The door of a benchtop vacuum oven carries a sprung glass pane and guards it from knocks. The vacuum presses the pane on the chamber, so the door doesn't bear that load. Positions are from the chamber's axis and the cabinet's front face.

- Pane with frame: 354 mm wide, 396 mm high, 4.3 kg, fitted from behind. Its outer glass face lies 30.7 mm forward; the frame adds 2 mm and needs 4 mm of travel.
- Six guides: in the middle and 160 mm to each side, 192 mm above and 189 mm below. A spring on each pushes the door outward with 21 N.
- Hinges: on a side face 227 mm to the left; M6 bolts 22 mm forward, 134.5 and 172.5 mm above and below.
- Latch: on a side face 227 mm to the right; M6 bolts 25 mm forward, 41.5 mm above and below.
- The load behind a 301 mm square mouth must stay visible.
- Open, it takes 150 N down on its free edge.
- The console's top is 233 mm below.
- 400 a year.

The door has to be a guard, a carrier for the pane and a lever that people lean on. A pan of 1.2 mm steel DC01, 454 × 452 × 26 mm, does all three. It is turret-punched, bent and powder-coated.

The guard is punched in the skin itself: 10 × 10 square openings of 25.4 mm at a pitch of 28.5 mm. They leave 79% of the grid open and cover 282 mm of the 301 mm mouth. The skin stays solid outside the grid, where the six guides stand.

The skin's inner face lies 36.8 mm forward, 6.1 mm off the glass. That gives the frame its 4 mm of travel.

A load of 150 N on the free edge, 460 mm from the hinge pins, loads each hinge sideways with 150 × 460 / 307 = 225 N. The upright sides therefore have 25 mm returns, which stiffen the edges that hinges and latch pull on. They leave 404 mm between them, so the 354 mm pane goes in from behind.

The model, in FreeCAD:

```python
"""Door. A pan with its upright edges returned; the guard grid is punched in its skin.

x = 0 is the door's back, 12 mm forward of the cabinet's front face; y = z = 0 is the chamber's axis.
"""

import FreeCAD as App
import Part
from FreeCAD import Vector
from math import sqrt

SHEET = 1.2
BEND = 2 * SHEET  # outside radius
WIDTH = 454
HALF = WIDTH / 2
AXIS_Z = 410  # the chamber's axis, above the bench
CLEAR_6 = 7
DOOR_X, DOOR_T, DOOR_H, DOOR_RETURN = 12, 26, 452, 25
GRID, GRID_PITCH, GRID_HOLE = 10, 28.5, 25.4
HINGE_X = 3.5
HINGE_Z = (AXIS_Z - 153.5, AXIS_Z + 153.5)
LEAF_BOLT, LEAF_PITCH = 18.5, 38
BRACKET = (58, 100, 83, 8)
PIVOT_X = 25


def fold(t, *points):
    """Section of a sheet that lies left of the line through the points; inside radii are t.

    Every bend is a square turn to the left.
    """
    line = [Vector(*p) for p in points]
    ways = [(b - a).normalize() for a, b in zip(line, line[1:])]
    first, last = ways[1] * t, ways[-2] * -t  # across the sheet at its two ends
    sides = []
    for lift in (0, 1):
        side = []
        here = line[0] + first * lift
        r = (2 - lift) * t
        for corner, a, b in zip(line[1:], ways, ways[1:]):
            centre = corner + (b - a) * (2 * t)
            start, end = centre - b * r, centre + a * r
            side.append(Part.LineSegment(here, start).toShape())
            side.append(Part.Arc(start, centre + (a - b) * (r / sqrt(2)), end).toShape())
            here = end
        side.append(Part.LineSegment(here, line[-1] + last * lift).toShape())
        sides.append(side)
    outer, inner = sides
    head = Part.LineSegment(line[-1], line[-1] + last).toShape()
    tail = Part.LineSegment(line[0] + first, line[0]).toShape()
    return Part.Face(Part.Wire(outer + [head] + inner[::-1] + [tail]))


def hinge_bolts(side):
    """x and z of the bolts in the cabinet's leaves (-1) or the door's (1)."""
    return [(HINGE_X + side * LEAF_BOLT, z + s * LEAF_PITCH / 2) for z in HINGE_Z for s in (-1, 1)]


def hat_bolts(x, hat):
    return [(x, AXIS_Z + s * hat[2] / 2) for s in (-1, 1)]


# y where the holes start, their x and z, diameter
DOOR_HOLES = [
    (-HALF, [(x - DOOR_X, z - AXIS_Z) for x, z in hinge_bolts(1)], CLEAR_6),
    (HALF - SHEET, [(x - DOOR_X, z - AXIS_Z) for x, z in hat_bolts(PIVOT_X, BRACKET)], CLEAR_6),
]

top, back = DOOR_H / 2, HALF - DOOR_RETURN

y = BEND - HALF
pan = fold(SHEET, (BEND, y, -top), (DOOR_T, y, -top), (DOOR_T, y, top), (BEND, y, top))
pan = pan.extrude(Vector(0, WIDTH - 2 * BEND, 0))

z = BEND - top
sides = fold(
    SHEET,
    (0, -back, z), (0, -HALF, z), (DOOR_T, -HALF, z),
    (DOOR_T, HALF, z), (0, HALF, z), (0, back, z),
)
sides = sides.extrude(Vector(0, 0, DOOR_H - 2 * BEND))

edges = [
    Part.makeBox(DOOR_T - 2 * BEND, SHEET, DOOR_H, Vector(BEND, y, -top))
    for y in (-HALF, HALF - SHEET)
]
door = pan.multiFuse([sides] + edges).removeSplitter()

corner = -((GRID - 1) * GRID_PITCH + GRID_HOLE) / 2
holes = [
    Part.makeBox(
        SHEET, GRID_HOLE, GRID_HOLE,
        Vector(DOOR_T - SHEET, corner + i * GRID_PITCH, corner + j * GRID_PITCH),
    )
    for i in range(GRID)
    for j in range(GRID)
]
for y, points, d in DOOR_HOLES:
    for x, z in points:
        holes.append(Part.makeCylinder(d / 2, SHEET, Vector(x, y, z), Vector(0, 1, 0)))

result = door.cut(holes)
Part.show(result)
```
